- Standing half of a helicopter's tail pitch slider: it pushes a spinning yoke along the tail shaft without turning itself.
- It carries a ball race, 7 mm outside and 2.5 mm wide, whose inner ring turns with the yoke at 8,000 rpm. Datum: the race's centre.
- A bellcrank moves it. The crank has a plain round hole, 3.03 mm across in a 2.2 mm plate, centred 7.2 mm below the shaft's axis; it swings about 12 degrees each way, so the joint must allow that.
- Travel: 2.0 mm each way along the shaft. At the inner end the gearbox is 2.9 mm from the race's middle.
- To one side the crank's post stands 7 mm from the shaft's axis.
- Force: 6 N in flight, 16 N if the servo stalls.
- 4,000 a year.

A ball in the crank's hole drives the ring, lets the crank swing and keeps the ring from spinning. So the whole piece is a ring with one 3 mm ball on a stem, moulded in PA6-GF30.

The race is glued into a 7.1 mm seat. A lip 0.8 mm thick on the gearbox side covers the edge of its outer ring, so pushes toward the rotor don't rest on the glue. With the lip the ring reaches 2.05 mm from the race's middle, inside the 2.9 mm available. It is 9.5 mm across and clears the post.

The stem is the weak place. It tapers from 2 mm to 1.4 mm, and where it leaves the ring it is about 1.9 mm thick, 2.45 mm from the ball's centre. A stalled 16 N makes about 60 MPa there, the usual 6 N about 23 MPa.

The mould parts through the ball, so no slide is needed.

CAD program (OpenSCAD, mm):

```openscad
// Pitch ring.

$fn = 96;

GLUE = 0.1;
SLIDER_RACE = [4, 7, 2.5];
BALL_D = 3;
NECK_D = 1.4;
RING_ARM = 7.2;

seat = (SLIDER_RACE[1] + GLUE) / 2;
half = SLIDER_RACE[2] / 2;

// A solid of revolution about z through points [radius, z].
module turned(profile) {
    rotate_extrude() polygon(profile);
}

// A moulded ball on a tapered stem, pointing to -y; root and centre are distances from the axis.
module link_ball(root, centre, root_d) {
    translate([0, -centre, 0]) sphere(d = BALL_D);
    translate([0, -root, 0])
        rotate([90, 0, 0])
            cylinder(h = centre - root, d1 = root_d, d2 = NECK_D);
}

module ring() {
    turned([
        [seat - 0.4, -half - 0.8],
        [seat + 1.2, -half - 0.8],
        [seat + 1.2, half],
        [seat, half],
        [seat, -half],
        [seat - 0.4, -half],
    ]);
}

union() {
    ring();
    link_ball(seat + 0.5, RING_ARM, 2);
}
```
